A small push key on a mouse steps through the pointer speeds. Heights here are from the circuit board beneath it. A tactile switch stands on the board with its plunger top at 7.5 mm; it clicks at 0.6 N within 0.25 mm and is the only thing that pushes the key back. A sleeve in the body guides the key: its bore is 12.4 x 5.4 mm, starts at 15.3 mm and narrows outward by 0.6 degrees a side. Above it the key passes a 12.8 x 5.8 mm opening in a cover whose outer face lies at about 23.5 mm. The key goes in from the board side, must not fall out, and should be found by touch. It may be pushed with 10 N, and 200,000 are needed a year.

The sleeve decides the plan: 12 x 5 mm, with the same 0.6 degree taper as the bore, leaves 0.2 mm all round. It is an ABS moulding, polished because its top is seen.

A flange of 14.4 x 7.4 mm at the foot is too big for the bore and keeps the key in. Its top lies at 15 mm, so the key has 0.3 mm of lift before it meets the sleeve, and the switch is never held down.

The top reaches about 26 mm, some 2.5 mm proud of the cover, slopes by 8 degrees and has 1.6 mm round edges, so a finger finds it without looking. Inside, the key is hollow, with 1.2 mm walls and a 1.5 mm cap, to avoid sink marks. A cross-shaped post joins both long walls, which steady it, and ends on the plunger at 7.5 mm.

The post is a cross because a plain one, 1.6 x 3.4 mm at its root, would leave a sink mark in the polished top: it would be 1.6 mm thick under a 1.5 mm cap, where 60% of the cap, 0.9 mm, is the most. Its two webs are each 0.9 mm thick at the root, 3.4 mm long across the key and 3 mm along it. With the same taper its end keeps about 2.7 mm², which bears the 10 N at under 4 MPa.

The part in FreeCAD (millimetres):

```python
"""Resolution key. Z points out of the mouse, and z = 0 lies 9 mm above the circuit board (DECK)."""

import math

import FreeCAD as App
import Part
from FreeCAD import Vector

DRAFT = 1
RIB_DRAFT = 0.6
RIB = 1.2
CAP_T = 1.5
DPI_TOP = 17
DPI_TILT = 8
DPI_SIZE = (12, 5)
DPI_FOOT = 4.8
DPI_FLANGE = (14.4, 7.4)
DECK = -9
TALL_H = 7.5
DPI_FACE = App.Placement(Vector(0, 0, DPI_TOP), App.Rotation(Vector(0, 1, 0), DPI_TILT))


def rounded_rect(length, width, r, z):
    """A closed wire around the Z axis, with an arc at each corner."""
    x, y = length / 2 - r, width / 2 - r
    corners = ((x, y, 0), (-x, y, 90), (-x, -y, 180), (x, -y, 270))
    arcs = [
        Part.makeCircle(r, Vector(cx, cy, z), Vector(0, 0, 1), angle, angle + 90)
        for cx, cy, angle in corners
    ]
    edges = []
    for arc, following in zip(arcs, arcs[1:] + arcs[:1]):
        start = arc.valueAt(arc.LastParameter)
        end = following.valueAt(following.FirstParameter)
        edges += [arc, Part.makeLine(start, end)]
    return Part.Wire(edges)


def block(size, height, r, draft=DRAFT, grow=0):
    """A rounded pad that stands on the key's foot and narrows upwards."""
    length, width = size[0] + 2 * grow, size[1] + 2 * grow
    inset = height * math.tan(math.radians(draft))
    foot = rounded_rect(length, width, r, DPI_FOOT)
    top = rounded_rect(length - 2 * inset, width - 2 * inset, r - inset, DPI_FOOT + height)
    return Part.makeLoft([foot, top], True, True)


def above(offset):
    """All that lies over the tilted face, moved along its normal."""
    box = Part.makeBox(40, 20, 20, Vector(-20, -10, offset))
    box.Placement = DPI_FACE
    return box


def web(length, width):
    """One web of the post. It hangs from the cap and narrows down to the switch's plunger."""
    top = DPI_TOP - 1
    bottom = DECK + TALL_H
    inset = (top - bottom) * math.tan(math.radians(RIB_DRAFT))
    sections = []
    for z, d in ((top, 0), (bottom, inset)):
        x, y = length / 2 - d, width / 2 - d
        sections.append(Part.makePolygon([
            Vector(-x, -y, z),
            Vector(x, -y, z),
            Vector(x, y, z),
            Vector(-x, y, z),
            Vector(-x, -y, z),
        ]))
    return Part.makeLoft(sections, True, True)


dpi_room = block(DPI_SIZE, DPI_TOP, 1, draft=RIB_DRAFT, grow=-RIB).cut(above(-CAP_T))

# Cross-shaped post; its webs are 60% of the cap, so that the polished top doesn't sink
stem = web(0.9, 3.4).fuse(web(3, 0.9))

key = block(DPI_FLANGE, RIB, 2.6)
key = key.fuse(block(DPI_SIZE, DPI_TOP, 2.2, draft=RIB_DRAFT))
key = key.cut(above(0)).removeSplitter()
top_face = max(key.Faces, key=lambda face: face.CenterOfMass.z)
key = key.makeFillet(1.6, top_face.Edges)
key = key.cut(dpi_room).fuse(stem).removeSplitter()

result = key
Part.show(result)
```
